- Right wall of a hood on a 650 x 700 mm table. Datum: the middle of the table's top; y to the rear.
- Outer face at x = 325; hood 474 high, with 20 mm chamfers at its upright and top edges. It meets a back panel, a roof, and a front panel that starts at z = 314. Below that the front is open.
- Table threads: M5 at x = 313, y = -220, 0 and 220.
- Door: 546 wide, 368 high, centred at y = 10, z = 224, about 3 kg. Hinge screws M5 at y = 305, z = 94 and 354, ±15.
- Door catch: two M4 at y = -279 ±6, z = 146.
- Light-curtain bar inside, outer side at x = 318: M4 studs at y = -310 ±8, z = 39 and 239.
- Earth connection needed.
- 20 a year, indoors.

One sheet of 1.52 mm DC01, cut by laser and bent, makes the wall and its corner chamfers. The seams to back, roof and front panels are then straight edges that can be welded outside and dressed before powder coating.

The door opening is 550 x 372 mm, 2 mm clear all round. It leaves about 44 mm of wall behind it for the hinges and 63 mm in front for catch and curtain. The open door loads the hinges lightly: 3 x 9.81 x 0.28 / 0.26 = 32 N.

Below the front panel the front edge is free, so it is folded back. The return is 7 mm deep and ends level with the curtain bar's outer side. Along the bottom, a 20 mm inward flange takes the table's three screws.

Hinge holes are sized for pressed nuts, because 1.52 mm is too thin for an M5 thread. The curtain and earth holes take pressed studs.

The model, in build123d:

```python
"""Right cheek. Its x = 0 is the wall's inner face, 323.48 to the right of the table's middle; y and z are the brief's."""

import math
from build123d import *

UP = (0, 0, 1)
RIGHT = (1, 0, 0)
SIDES = (-1, 1)
CLEAR = {3: 3.4, 4: 4.5, 5: 5.5, 6: 6.6, 8: 9}
CLINCH_HOLE = {3: 4.2, 4: 5.4, 5: 6.4}
SHEET = 1.52
BEND_R = 1.5
BEND = SHEET + BEND_R
WIDTH = 650
FRAME_HI = 770
DEPTH = 700  # the table's depth, set by the machine's safety distances
TABLE_T = 16
TABLE = FRAME_HI + TABLE_T
HOOD_TOP, FASCIA_LO = 1260 - TABLE, 1100 - TABLE
HOOD_CHAMFER, CHEEK_LIP = 20, 7
HOOD_X, HOOD_Y, HOOD_Z = WIDTH / 2 - SHEET, DEPTH / 2 - SHEET, HOOD_TOP - SHEET
HOOD_C = HOOD_CHAMFER - SHEET * (2 - math.sqrt(2))
HOOD_SCREW_X, HOOD_SCREWS, HOOD_FLANGE = 313, (-220, 0, 220), DEPTH - 60
CURTAIN_LO = 845
CURTAIN_H = 160
CURTAIN_Y, CURTAIN_STUD_Z, CURTAIN_STUD_Y = -310, 20, 8
UPPER_HINGES = (880, 1140)
HINGE_REACH, HINGE_HOLES = 21, (-15, 15)
DOOR_GAP = 2
UPPER_DOOR_W, UPPER_DOOR_H, UPPER_DOOR_Y = 546, 368, 10
UPPER_DOOR_Z = sum(UPPER_HINGES) / 2
UPPER_HINGE_Y = UPPER_DOOR_Y + (UPPER_DOOR_W + DOOR_GAP) / 2
UPPER_CATCH_Z = 932
UPPER_CATCH_Y, UPPER_CATCH_HOLES = -279, (-6, 6)


def boss(spots, way, d, length, mode=Mode.ADD):
    with Locations(*(Plane(spot, z_dir=way) for spot in spots)):
        Cylinder(d / 2, length, align=(Align.CENTER, Align.CENTER, Align.MIN), mode=mode)


def drill(spots, way, d, depth):
    boss(spots, way, d, depth, Mode.SUBTRACT)


def slab(plane, spots, size, r, height, mode=Mode.ADD):
    """Rectangles with round corners, raised from a plane or sunk into it."""
    with BuildSketch(plane) as outline:
        with Locations(*spots):
            RectangleRounded(*size, r)
    extrude(outline.sketch, height, dir=plane.z_dir, mode=mode)


def prism(plane, corners, height, mode=Mode.ADD):
    """A raised outline; a third number at a corner rounds it."""
    with BuildSketch(plane) as outline:
        Polygon(*(c[:2] for c in corners), align=None)
        for u, v, r in (c for c in corners if len(c) == 3):
            fillet(outline.vertices().sort_by_distance((u, v, 0))[0], r)
    extrude(outline.sketch, height, dir=plane.z_dir, mode=mode)


def bent(plane, corners, length, t=SHEET, radii=None):
    """Sheet that lies to the left of a line of corners, with a bend of the given inside radius at each."""
    line = [Vector(*c) for c in corners]
    lefts = [Vector(a.Y - b.Y, b.X - a.X).normalized() for a, b in zip(line, line[1:])]
    near, far = [corners[0]], [tuple(line[0] + lefts[0] * t)[:2]]
    for corner, before, after, r in zip(line[1:], lefts, lefts[1:], radii or [BEND_R] * len(line)):
        outside = before.cross(after).Z > 0
        across = corner + (before + after) * (t / (1 + before.dot(after)))
        near.append((corner.X, corner.Y, r + t * outside))
        far.append((across.X, across.Y, r + t * (not outside)))
    prism(plane, [*near, corners[-1], tuple(line[-1] + lefts[-1] * t)[:2], *far[::-1]], length)


CURTAIN_STUDS = [(CURTAIN_Y + s * CURTAIN_STUD_Y, z) for z in (CURTAIN_LO - CURTAIN_STUD_Z, CURTAIN_LO + CURTAIN_H + CURTAIN_STUD_Z) for s in SIDES]
CHEEK_STUD = (UPPER_HINGE_Y + HINGE_REACH, UPPER_DOOR_Z)  # earth stud

corner, top, lip = HOOD_Y - HOOD_C, HOOD_Z - HOOD_C, HOOD_CHAMFER + SHEET - DEPTH / 2
with BuildPart() as cheek:
    bent(Plane.XY.offset(BEND), [(-HOOD_C, HOOD_Y), (0, corner), (0, lip + 4)], top - BEND)
    bent(Plane.XY.offset(FASCIA_LO), [(0, 0), (0, -corner), (-HOOD_C, -HOOD_Y)], top - FASCIA_LO)
    bent(Plane.XY.offset(BEND), [(0, 0), (0, lip), (SHEET - CHEEK_LIP, lip)], FASCIA_LO - 2 - BEND)
    bent(Plane.XZ.offset(-HOOD_FLANGE / 2), [(0, 20), (0, SHEET), (-20, SHEET)], HOOD_FLANGE)
    slab(Plane.YZ, [(UPPER_DOOR_Y, UPPER_DOOR_Z - TABLE)], (UPPER_DOOR_W + 2 * DOOR_GAP, UPPER_DOOR_H + 2 * DOOR_GAP), 3, SHEET, Mode.SUBTRACT)
    drill([(HOOD_SCREW_X - HOOD_X, y, 0) for y in HOOD_SCREWS], UP, CLEAR[5], SHEET)
    drill([(0, UPPER_HINGE_Y + HINGE_REACH, z + k - TABLE) for z in UPPER_HINGES for k in HINGE_HOLES], RIGHT, CLINCH_HOLE[5], SHEET)
    drill([(0, y, z - TABLE) for y, z in (*CURTAIN_STUDS, CHEEK_STUD)], RIGHT, 4, SHEET)
    drill([(0, UPPER_CATCH_Y + y, UPPER_CATCH_Z - TABLE) for y in UPPER_CATCH_HOLES], RIGHT, CLEAR[4], SHEET)

result = cheek.part
```
